A robot's forearm holds two standard servos back to back, one for the elbow and one for the wrist. This plate is used twice, as near and far side, 20 mm apart.

- The two servo shafts are 86 mm apart, at the forearm's outer ends.
- Each body is 40.4 × 20 mm. It reaches 10.2 mm outward from its shaft and 30.2 mm inward, and passes through both plates.
- Each servo's four M3 ear screws form a 48.5 × 10 mm pattern, centred 10 mm inward of the shaft. The outer pair on each servo also holds M3 spacers to the far plate.
- A lead grommet, 4.2 mm wide, stands 1.2 mm out of each body's outer end and must pass as the servo goes in.
- Stall torque is 1.27 N m at either joint.
- Beyond the wrist shaft, keep within 30 mm of its axis; another servo swings round there.
- 2,000 a year, handled by students.

With both sides alike, one laser-cut blank of 2.5 mm 5052 covers near and far. It is tumbled and anodised.

Each servo gets a window of 41 × 20.5 mm, notched at the outer end for the lead's grommet. The ears screw to the near plate, and the far plate's window steadies the body. The outer ear holes double as spacer holes, so the frame needs no others.

The plate is 30 mm wide, which leaves strips of 4.75 mm beside each window. If the near plate took the whole stall torque alone, the stress would be 1,270 × 15 / 3,830 = 5 MPa. It runs 18.5 mm past each shaft, enough for about 2.5 mm of metal outside the screw holes. Corners of 11 mm radius bring its farthest point to 19.5 mm from the wrist axis, well inside the room allowed.

CAD program (CadQuery, mm):

```python
"""Forearm plate."""

import cadquery as cq

SHEET = 2.5
M3_CLEAR = 3.4
SERVO_L = 40.4
SERVO_NOSE = 10.2
EAR_PITCH_X = 48.5
EAR_PITCH_Y = 10
SERVO_MID = SERVO_NOSE - SERVO_L / 2
WINDOW_L, WINDOW_W, WINDOW_R = 41, 20.5, 1.5
LEAD_NOTCH = (2, 5)
FORE_L, FORE_W, FORE_END, FORE_R = 86, 30, 18.5, 11
EAR_HOLES = [(SERVO_MID + i * EAR_PITCH_X / 2, j * EAR_PITCH_Y / 2) for i in (1, -1) for j in (1, -1)]  # shaft end first


def rounded_plate(length, width, radius, x):
    """Sheet-thick rectangle with rounded corners, centred at x."""
    return (
        cq.Workplane("XY")
        .center(x, 0)
        .rect(length, width)
        .extrude(SHEET)
        .edges("|Z")
        .fillet(radius)
    )


def servo_seat(hole_d=M3_CLEAR):
    """Window, lead notch and ear holes for a standard servo."""
    window = rounded_plate(WINDOW_L, WINDOW_W, WINDOW_R, SERVO_MID)
    notch = rounded_plate(2 * LEAD_NOTCH[0], LEAD_NOTCH[1], WINDOW_R, SERVO_MID + WINDOW_L / 2)
    ears = cq.Workplane("XY").pushPoints(EAR_HOLES).circle(hole_d / 2).extrude(SHEET)
    return window.union(notch).union(ears)


seat = servo_seat()

result = (
    rounded_plate(FORE_L + 2 * FORE_END, FORE_W, FORE_R, FORE_L / 2)
    .cut(seat.rotate((0, 0, 0), (0, 0, 1), 180))
    .cut(seat.translate((FORE_L, 0, 0)))
)
```
